Two jobs meet at the end of an air cylinder: sealing the barrel against its cover, and giving the piston something soft to land on. One part does both. Depths run into the barrel from its end face.
- Barrel bore 32 mm, with a 1 mm lead-in.
- Cover spigot: 31.92 mm across to 3 mm deep, a groove 29.2 mm across to 5.2 mm, then a 30 mm neck ending at 6.5 mm. The hole in its end is 21 mm at the mouth.
- The flat piston face, 31 mm across with a 16 mm boss, stops at 8 mm.
- The piston presses with up to 691 N at 10 bar.
- At 6 bar, air must push the resting piston off with at least 342 N. Its full area is 691 mm².
- It must stay on the spigot during assembly.
- Greased, dry air, -10 to 60 °C; 40,000 a year.

The push-off force rules out a flat landing ring, which would cover too much of the piston. Ten pads, 0.6 mm high and 3.7 mm across at the tip, cover 108 mm². Air then reaches 583 mm² and gives 350 N at 6 bar. At 10 bar the pads carry 691 / 108 = 6.4 MPa, which calls for a tough elastomer: TPU.

The pads stand on a 0.9 mm web that rests on the spigot's end. A skirt runs back over the neck, and its inner bead snaps 0.4 mm deep into the groove. Round the bead, a 1 mm band measures 32.6 mm across when free. The bore squeezes it from 1.7 to 1.4 mm thick, about 18%.

It is injection moulded and parted at the skirt's end, behind the sealing band, so no flash crosses the seal. The bead is shallow enough to strip off the core.

The model, in FreeCAD:

```python
"""Buffer gasket. z = 0 is the barrel's end face, and depths run toward -z. The piston lands on its pads, between which air reaches the whole face; the band round its bead seals the barrel."""

import FreeCAD as App
import Part
from FreeCAD import Vector

spigot_land = 3
spigot_l = 6.5
neck_d = 30
bead_root, bead_groove, bead_h = 29.2, 2.2, 0.4  # buffer gasket's groove
buffer_t, buffer_bore, buffer_d = 1.5, 21, 31.2
skirt_d, bead_l, seal_band = 32.6, 1.6, 1
pads, pad_circle, pad_d, pad_h = 10, 25.6, 4, 0.6
buffer_face = spigot_l + buffer_t
bead_back = -spigot_land - bead_groove


def turned(*corners):
    """A section of (diameter, z) corners, revolved about z."""
    points = [Vector(d / 2, 0, z) for d, z in corners]
    section = Part.Face(Part.makePolygon(points + points[:1]))
    return section.revolve(Vector(0, 0, 0), Vector(0, 0, 1), 360)


web, bead_end = pad_h - buffer_face, bead_back + bead_l
gasket = turned((buffer_bore, web), (buffer_d, web), (skirt_d, bead_end - seal_band), (skirt_d, bead_end), (bead_root, bead_end),
                (bead_root, bead_back + bead_h), (neck_d, bead_back), (neck_d, -spigot_l), (buffer_bore, -spigot_l))
pad = Part.makeCone(pad_d / 2 - pad_h / 4, pad_d / 2, pad_h, Vector(pad_circle / 2, 0, web - pad_h))
gasket = gasket.multiFuse([pad.rotated(Vector(0, 0, 0), Vector(0, 0, 1), i * 360 / pads) for i in range(pads)])

result = gasket.removeSplitter()
Part.show(result)
```
